- Keeps a slack bead chain from being carried round by its sprocket, in both directions of turning, and leads both strands up to their exits.
- Origin: sprocket axis, in the chain's plane; x right, y up, z forward; mm.
- Sprocket: radius 16.6, 6 thick. A groove 1.8 wide runs round it in the chain's plane, floor radius 12.5; the bead pockets' floors are at 12.7. The sprocket floats up to 0.3 forward and 0.15 back along its axis.
- Taut strands rise at x ±15.28; beads up to 4.5 across. They leave through holes 7.2 wide, centred at x ±16.3, from y 16.5.
- Two round pegs, Ø2.6, at (±6.8, 19), stand from a floor at z −3.4 up to z 1.6.
- A jammed bead pushes with up to 45 N before the motor stops. 30 rpm, dry, indoors.
- 50,000 a year, fitted by hand.

A bead is freed most surely from below, so the part is a blade that lies in the sprocket's groove. It is 1.1 mm thick in the 1.8 mm groove, and its inner edge follows a radius of 12.75 mm, 0.25 mm off the floor. On each side it ends in a horn, 3.4 mm above the axis, that meets a bead just after it should have left. The sprocket floats 0.3 mm forward, and a blade of 1.3 mm would have only 0.25 mm a side in the groove, so at the forward end of the float the groove's rear wall would rub on it. At 1.1 mm the blade has 0.35 mm a side, which leaves 0.05 mm free.

The outer faces stand at x ±12.8. A taut strand's largest bead comes in to 13.03, so it passes free and only a slack one touches. Higher up, fences 6.8 mm tall keep the beads in line with the holes; they clear the teeth by 0.6 mm.

Nylon is chosen because the horns end in lands only 0.5 mm wide and must bend before they break.

Hexagonal sockets, 2.45 mm over their flats, crush onto the round pegs and hold without screws. The part is alike front and back, so it can't be fitted wrongly, and the mould parts through the blade's middle.

The model, in CadQuery:

```python
"""Chain stripper. Drawn about the chain's plane, with the sprocket's axis at x 0, y 170, and alike from both sides. Its horns lie in the sprocket's groove and lift the beads out; its fences lead them to the holes."""

import math
import cadquery as cq

CHAIN_Z = 24
AXIS_Y = 170
GROOVE_R = 12.5  # below the pockets' floors, so that the stripper's horns pass under the beads
STRIPPER_R, STRIPPER_HALF, STRIPPER_TOP, STRIPPER_LAND, FENCE_FROM = GROOVE_R + 0.25, 12.8, 191, 0.5, 182.8
BLADE_T, FENCE_T = 1.1, 1.3  # the blade clears the groove's rear wall when the sprocket floats 0.3 forward
PEGS = [(-6.8, 189), (6.8, 189)]
PEG_D = 2.6
PEG_PRESS = 0.15
PEG_HUB_D = 5
WELL_FLOOR = 20.6
OUTPUT_AT = (0, AXIS_Y)


def tan(degrees):
    return math.tan(math.radians(degrees))


def posts(places, tip, root, d, draft=0.7):
    """Round posts of diameter d at depth tip, that thicken toward depth root."""
    radii = (d / 2, d / 2 + abs(root - tip) * tan(draft))
    low, top = radii if tip < root else radii[::-1]
    post = cq.Solid.makeCone(low, top, abs(root - tip), pnt=cq.Vector(0, 0, min(tip, root)))
    return cq.Workplane("XY").pushPoints(places).eachpoint(post, useLocalCoordinates=True)


horn = AXIS_Y + math.sqrt(STRIPPER_R**2 - (STRIPPER_HALF - STRIPPER_LAND) ** 2)
high = CHAIN_Z - WELL_FLOOR

blade = (
    cq.Workplane("XY")
    .center(0, (horn + STRIPPER_TOP) / 2)
    .rect(2 * STRIPPER_HALF, STRIPPER_TOP - horn)
    .extrude(BLADE_T / 2)
    .cut(cq.Workplane("XY").pushPoints([OUTPUT_AT]).circle(STRIPPER_R).extrude(BLADE_T))
)
fences = (
    cq.Workplane("XY")
    .pushPoints([(side * (STRIPPER_HALF - FENCE_T / 2), (FENCE_FROM + STRIPPER_TOP) / 2) for side in (-1, 1)])
    .rect(FENCE_T, STRIPPER_TOP - FENCE_FROM)
    .extrude(high, taper=1)
)
# The flats of hexagonal sockets crush on the round pegs
corner_r = (PEG_D - PEG_PRESS) / 2 / math.cos(math.radians(30))
corners = [(corner_r * math.cos(math.radians(a)), corner_r * math.sin(math.radians(a))) for a in range(0, 360, 60)]
socket = cq.Workplane("XY").polyline(corners).close().extrude(high)
sockets = cq.Workplane("XY").pushPoints(PEGS).eachpoint(socket.val(), useLocalCoordinates=True)

result = (
    blade.union(fences)
    .union(posts(PEGS, high, 0, PEG_HUB_D, 1))
    .cut(sockets)
    .cut(posts(PEGS, high - 0.5, high, PEG_D - 0.4, 45))
    .mirror("XY", union=True)
)
```
